Our crash cart carries a board for chest compressions on its back, and someone must be able to pull it straight up and out in a second. Design what keeps it there.

The board is 330 mm wide, 530 tall, 8 mm thick and 1.4 kg. It stands on the cart's base with its back against an aluminium rail 30 mm high, whose middle is 102 mm above the board's foot. A low kerb stops the foot from moving inward. Datum: the rail's outer face, in line with the board's middle. The rail ends 192 mm to the left of it, and a column starts at 194 mm; to the right there is room up to 200 mm. Fix to the rail only. In a hard stop the board leans out with about 17 N at the rail. 3,000 a year.

A single strip across the board's front does the job and leaves the top free. It is 2 mm steel, 30 mm high like the rail, laser-cut with four bends and powder coated.

The strip stands 10 mm off the rail, so the 8 mm board has 2 mm of play and slides up without binding. That play lets the board's top lean out by about 10 mm, which does no harm. At each end the strip slopes back to the rail at 45 degrees and leaves some 2.5 mm beside the board's outer corners, which also guides the board in from above.

The ears end 193 mm from the middle, 1 mm short of the column. Each has one 4.5 mm hole, 186 mm out, for a tapping screw into the rail.

Even if the 17 N acted at mid-span and the ears were free to turn on their screws, 372 mm apart, the strip would see 17 x 372 / 4 = 1.6 N m, or about 79 MPa.

The model, in OpenSCAD:

```openscad
// Board band, lying on its ears: z = 0 is the rail's outer face, z points away from the rail, and y is the cart's vertical.

$fn = 96;

SHEET = 2;
BEND_R = 2;
CROSS_H = 30;
BOARD_W = 330;
BOARD_T = 8;
BAND_X = BOARD_W / 2 + 1;
BAND_GAP = BOARD_T + 2;
BAND_EAR = 17;
BAND_FIX = BAND_X + BAND_GAP + 10;
BAND_END = BAND_X + BAND_GAP + BAND_EAR;

eps = 0.01;

// The legs slope at 45 degrees, so the bends' centres sit this far off the middle's corners
BEND_SHIFT = (BEND_R + SHEET / 2) * tan(22.5);

UPPER_BEND = [BAND_X - BEND_SHIFT, BAND_GAP - BEND_R];
LOWER_BEND = [BAND_X + BAND_GAP + BEND_SHIFT, SHEET + BEND_R];

function reversed(points) = [for (i = [len(points) - 1 : -1 : 0]) points[i]];

function both_ways(points) =
    concat([for (p = reversed(points)) [-p[0], p[1]]], points);

function arc(centre, r, from, to, steps = $fn / 8) =
    [for (i = [0 : steps])
        let (a = from + (to - from) * i / steps)
        centre + r * [cos(a), sin(a)]];

TOP = both_ways(concat(
    arc(UPPER_BEND, BEND_R + SHEET, 90, 45),
    arc(LOWER_BEND, BEND_R, 225, 270),
    [[BAND_END, SHEET]]
));
BOTTOM = both_ways(concat(
    arc(UPPER_BEND, BEND_R, 90, 45),
    arc(LOWER_BEND, BEND_R + SHEET, 225, 270),
    [[BAND_END, 0]]
));

module band() {
    rotate([90, 0, 0])
        linear_extrude(CROSS_H, center = true)
            polygon(concat(TOP, reversed(BOTTOM)));
}

difference() {
    band();
    for (x = [-BAND_FIX, BAND_FIX])
        translate([x, 0, -eps])
            cylinder(h = SHEET + 2 * eps, r = 2.25);
}
```
